- One of two flaps on a shared rod that close a fan's outlet when it stops.
- Datum: the middle of the rod's axis; x runs away from the rod across the flap.
- Rod: 2 mm, between two posts 8 mm wide, whose faces are 66.5 mm either side of the middle.
- Seat: a face 3.3 mm to the room side of the axis. Its window has a 66 mm radius, cut off at 63 mm in x and 63 mm along the rod; a 6 mm bar runs under the rod. Another post stands at x = 66.5, and a round wall of 71.3 mm inner radius surrounds the flaps.
- Spring: a 3.3 mm coil round the rod's middle. Its 0.3 mm wire hooks into the flap at x = 20.3, 3.3 mm off the middle. It closes with 1.94 N·mm when one flap is at 80°, the full opening.
- The rod may lie level, so weight can pull a flap open.
- Damp air.
- 120,000 a year.

Weight decides this part. In 0.3 mm aluminium 5052-H32 the leaf is 5.9 g and pulls with about 1.6 N·mm at 80°, less than the spring's 1.94. At 0.5 mm it would pull with about 2.7 and stay open. A progressive die cuts and folds it.

The outline is a half disc of 69 mm radius, cut off 65 mm from the rod. It overlaps the window by 2 to 3 mm there and clears the outer post by 1.5 mm.

Two folded lugs carry 2.2 mm eyes. Their outer faces are 66.1 and 65.5 mm from the middle, so a second leaf, turned round, nests on the same rod with 0.3 mm between lugs.

The sheet lies 3 mm below the axis, which leaves about 1 mm under the spring's coil. Notches 7 mm wide clear the rod's posts when the leaf is shut; at 80° their corners meet the posts' sides and stop it. A 1 mm hole takes the hook.

The part in FreeCAD (millimetres):

```python
"""Damper leaf. Half disc with two staggered lugs, so that two like leaves nest on one rod."""

import FreeCAD as App
import Part
from FreeCAD import Vector
from math import degrees

SEAT = 3.3
ROD_HOLE = 2.2
LEAF_T, LEAF_R, LEAF_REACH, LEAF_GAP, LEAF_BEND, LEAF_DROP = 0.3, 69, 65, 0.4, 0.5, 3
SHUT = round(degrees((SEAT - LEAF_DROP) / LEAF_R), 2)  # a shut leaf lands on its outer edge; its heel stays clear of the seat
LUG_OUTER, LUG_INNER, LUG_W, LUG_EYE = 66.1, 65.5, 5.5, 2.1
NOTCH_Y, NOTCH_X = 64.2, 7  # open, the corner of this notch meets the post's side
SPRING_TURNS = 19
SPRING_PITCH = 0.35
SPRING_LEG = 20
SPRING_HOOK_R = 0.6
SPRING_LEAN = 3 + SHUT
HOOK_HOLE = 1
SPRING_HALF = SPRING_PITCH * (SPRING_TURNS - SPRING_LEAN / 180) / 2
HOOK_AT = (SPRING_LEG + SPRING_HOOK_R / 2, -SPRING_HALF)


def leaf_plate():
    disc = Part.makeCylinder(LEAF_R, LEAF_T, Vector(0, 0, -LEAF_DROP))
    half = Part.makeBox(LEAF_REACH - LEAF_GAP, 2 * LEAF_R, LEAF_T, Vector(LEAF_GAP, -LEAF_R, -LEAF_DROP))
    plate = disc.common(half)
    depth = LEAF_R - NOTCH_Y
    for y in (-LEAF_R, LEAF_R):
        notch = Part.makeBox(2 * NOTCH_X, 2 * depth, LEAF_T, Vector(-NOTCH_X, y - depth, -LEAF_DROP))
        upright = [e for e in notch.Edges if e.BoundBox.ZLength > LEAF_T / 2]
        plate = plate.cut(notch.makeFillet(0.5, upright))
    return plate


def trough(left, right, low, radius):
    """A block across the leaf, up to the rod's axis, with its two lower edges rounded."""
    block = Part.makeBox(LUG_W - LEAF_GAP, right - left, -low, Vector(LEAF_GAP, left, low))
    lower = [e for e in block.Edges if e.BoundBox.XLength > 1 and e.CenterOfMass.z < 0.9 * low]
    return block.makeFillet(radius, lower)


def lug(y):
    """A hinge lug above its bend, with the eye round the rod."""
    foot = LEAF_T + LEAF_BEND - LEAF_DROP
    corners = [(LEAF_GAP, foot), (LUG_W, foot), (LUG_W, 0), (LEAF_GAP, LUG_EYE / 2)]
    outline = Part.makePolygon([Vector(a, b, 0) for a, b in corners + corners[:1]])
    web = Part.Face(outline).extrude(Vector(0, 0, LEAF_T))
    flat = web.fuse(Part.makeCylinder(LUG_EYE, LEAF_T))
    return flat.rotated(Vector(0, 0, 0), Vector(1, 0, 0), 90).translated(Vector(0, y, 0))


strip = trough(-LUG_INNER, LUG_OUTER, -LEAF_DROP, LEAF_BEND + LEAF_T).cut(
    trough(LEAF_T - LUG_INNER, LUG_OUTER - LEAF_T, LEAF_T - LEAF_DROP, LEAF_BEND)
)

leaf = leaf_plate().fuse(strip)
for y in (LUG_OUTER, LEAF_T - LUG_INNER):
    leaf = leaf.fuse(lug(y))
leaf = leaf.cut(Part.makeCylinder(ROD_HOLE / 2, 2 * LEAF_R, Vector(0, -LEAF_R, 0), Vector(0, 1, 0)))
leaf = leaf.cut(Part.makeCylinder(HOOK_HOLE / 2, 2 * LEAF_DROP, Vector(*HOOK_AT, -2 * LEAF_DROP)))

result = leaf.removeSplitter()
Part.show(result)
```
